- The frame of a free-running twin-wheel caster under a radiator, joining its axle to its swivel stem and covering the wheels.
- Measure from the axle's centre, y up, x toward the trailing side.
- A 6 mm steel axle must sit tight and square.
- Two 38 mm wheels run with inner faces at 7 mm either side of the middle; their hubs end at 6.3 mm.
- The greased steel stem stands at x = −14. Its pin is 7 mm, growing to 7.5 mm below a 14 mm collar at y = 31.5. A groove, 5.6 mm in diameter, spans y = 3.1 to 5.3; the tip is at y = 0.2.
- The caster turns fully round and must not drop off when lifted.
- Overhead, a plate's rim is at y = 29, except within 13 mm of the stem's axis.
- It carries 180 N, at up to 70 °C.
- Yearly need: 200,000.

The load enters at the axle and leaves 14 mm away at the stem, so the body is a stiff web between two bearings. PA6 moulds it in one piece, and runs well on greased steel.

The web is 1.6 mm thick and lies on the parting plane. A floor rib, a post and a strut, up to 11 mm deep across the caster, stiffen it without thick lumps. All are drafted to draw from both sides.

The hub is 12 mm long with a 5.9 mm bore, a 0.1 mm press on the axle. The stem's boss is 28 mm long, to spread the 2.5 N m of tilt, and its 11.8 mm diameter fits between the wheels. At its foot, two slit tongues carry 0.5 mm lips that snap into the stem's groove.

A half-round hood, 2 mm thick and 29 mm wide, clears the treads by 2 mm and stays 6 mm below the plate's rim.

The model, in CadQuery:

```python
"""Plain body."""

from math import atan2, cos, degrees, hypot, radians, sin, sqrt, tan
import cadquery as cq

plate_top = 57
sheet = 1.5
plate_under = plate_top - sheet
play = 0.25
wheel_r = 19
axle_d = 6
axle_grip = 0.1
axle_chamfer = 0.5
collar_h = 5
pin_d = 7
pin_head = 4
draft, least_draft, wall = 1, 0.55, 2
hood_r, hood_width, skirt = 23, 29, 5
trail = 14
hub_r, hub_width, web_t, rib_width, post_x, strut_angle = 5, 12, 1.6, 11, -1.2, 150
boss_d, boss_foot, boss_tongue_w, boss_tongue_length, lip_h, slit = 11.8, 3.5, 4.2, 8.3, 0.5, 1.1
boss_top = plate_under - collar_h - wheel_r
pin_groove_at = boss_top - boss_foot - 0.7
pin_root_d = pin_d + 2 * (pin_groove_at - 1) * tan(radians(least_draft))


def polar(r, angle):
    return (r * cos(radians(angle)), r * sin(radians(angle)))


def dome(r, y):
    """The outline of a circle's part above the level y."""
    x = sqrt(r**2 - y**2)
    return cq.Workplane("XY").moveTo(x, y).threePointArc((0, r), (-x, y)).close()


def stem_bore():  # the pin's head snaps under a lip on each of the boss's two tongues
    r, lip_r, foot = (pin_d + play) / 2, (pin_d + play) / 2 - lip_h, boss_foot - boss_top
    bore = (
        cq.Workplane("XY", origin=(-trail, boss_top, 0))
        .polyline([(0, 0), (0, foot - 1), (lip_r - 0.02, foot - 1), (lip_r, foot + 0.6), (r, foot + 0.6 + 1.7 * lip_h), ((pin_root_d + play) / 2, 0)])
        .close()
        .revolve(360, (0, 0, 0), (0, 1, 0))
    )
    plane = cq.Workplane("XZ", origin=(-trail, boss_foot - 1, 0))
    between = plane.rect(boss_tongue_w + slit, boss_d).extrude(-3.2)
    return bore.union(plane.circle(r).extrude(-3.2).cut(between))


inner_r, floor_y = hood_r - wall, 0.5 - skirt

outer_x, inner_x = sqrt(hood_r**2 - skirt**2), sqrt(inner_r**2 - skirt**2)
body = (
    cq.Workplane("XY")
    .moveTo(outer_x, -skirt)
    .threePointArc((0, hood_r), (-outer_x, -skirt))
    .lineTo(-inner_x, -skirt)
    .threePointArc((0, inner_r), (inner_x, -skirt))
    .close()
    .extrude(hood_width / 2, taper=draft)
    .faces(">Z")
    .edges()
    .fillet(0.5)
)

# frame between the wheels
body = body.union(dome(inner_r + 1, floor_y).extrude(rib_width / 2, taper=draft))

# pockets: they leave a web, a floor rib, a post and a strut to the boss
a, b = (-hub_r / 2, 1), polar(hood_r, strut_angle)
pockets = (
    cq.Sketch()
    .face(dome(inner_r - 0.1, floor_y + web_t).val())
    .face(dome(hub_r + 0.2, -hub_r).val(), mode="s")
    .push([(post_x, hood_r / 2)])
    .rect(web_t - 0.2, hood_r, mode="s")
    .reset()
    .push([((a[0] + b[0]) / 2, (a[1] + b[1]) / 2)])
    .rect(hypot(b[0] - a[0], b[1] - a[1]), web_t - 0.2, angle=degrees(atan2(b[1] - a[1], b[0] - a[0])), mode="s")
    .reset()
    .vertices()
    .fillet(0.8)
    .reset()
)
body = body.cut(
    cq.Workplane("XY", origin=(0, 0, rib_width / 2))
    .placeSketch(pockets)
    .extrude((web_t - rib_width) / 2, taper=draft)
)
body = (
    body.faces("|Z")
    .filter(lambda f: abs(f.Center().z - web_t / 2) < 0.01)
    .edges()
    .fillet(0.5)
)

# hub
body = body.union(cq.Workplane("XY").circle(hub_r).extrude(hub_width / 2, taper=draft))

# room for the pin's head
body = body.cut(
    cq.Workplane("XY", origin=(-trail, boss_foot, 0))
    .box(pin_d + 1, 2 * pin_head, 2 * web_t)
    .edges("|Z")
    .fillet(1)
)

# seat of the axle
body = body.cut(cq.Workplane("XY").circle((axle_d - axle_grip) / 2).extrude(hub_width / 2))
body = (
    body.edges("%CIRCLE")
    .filter(lambda e: abs(e.Center().z - hub_width / 2) < 0.01 and e.radius() < axle_d / 2)
    .chamfer(axle_chamfer)
)

body = body.mirror("XY", union=True)

boss = (
    cq.Workplane("XY", origin=(-trail, boss_foot, 0))
    .polyline([(0, -0.3), (boss_d / 2, 0.1), (boss_d / 2, boss_top - boss_foot), (0, boss_top - boss_foot)])
    .close()
    .revolve(360, (0, 0, 0), (0, 1, 0))
    .edges("%CIRCLE")
    .edges("<Y")
    .fillet(0.8)
)
body = body.union(boss).cut(stem_bore())

# slits beside the boss's tongues
slit_from, slit_to = boss_foot - 1, boss_foot + boss_tongue_length - slit / 2
slits = (
    cq.Workplane("XY", origin=(-trail, (slit_from + slit_to) / 2, 0))
    .pushPoints([(-(boss_tongue_w + slit) / 2, 0), ((boss_tongue_w + slit) / 2, 0)])
    .slot2D(slit_to - slit_from + slit, slit, 90)
    .extrude(boss_d / 2, both=True)
)
body = body.cut(slits)

result = body
```
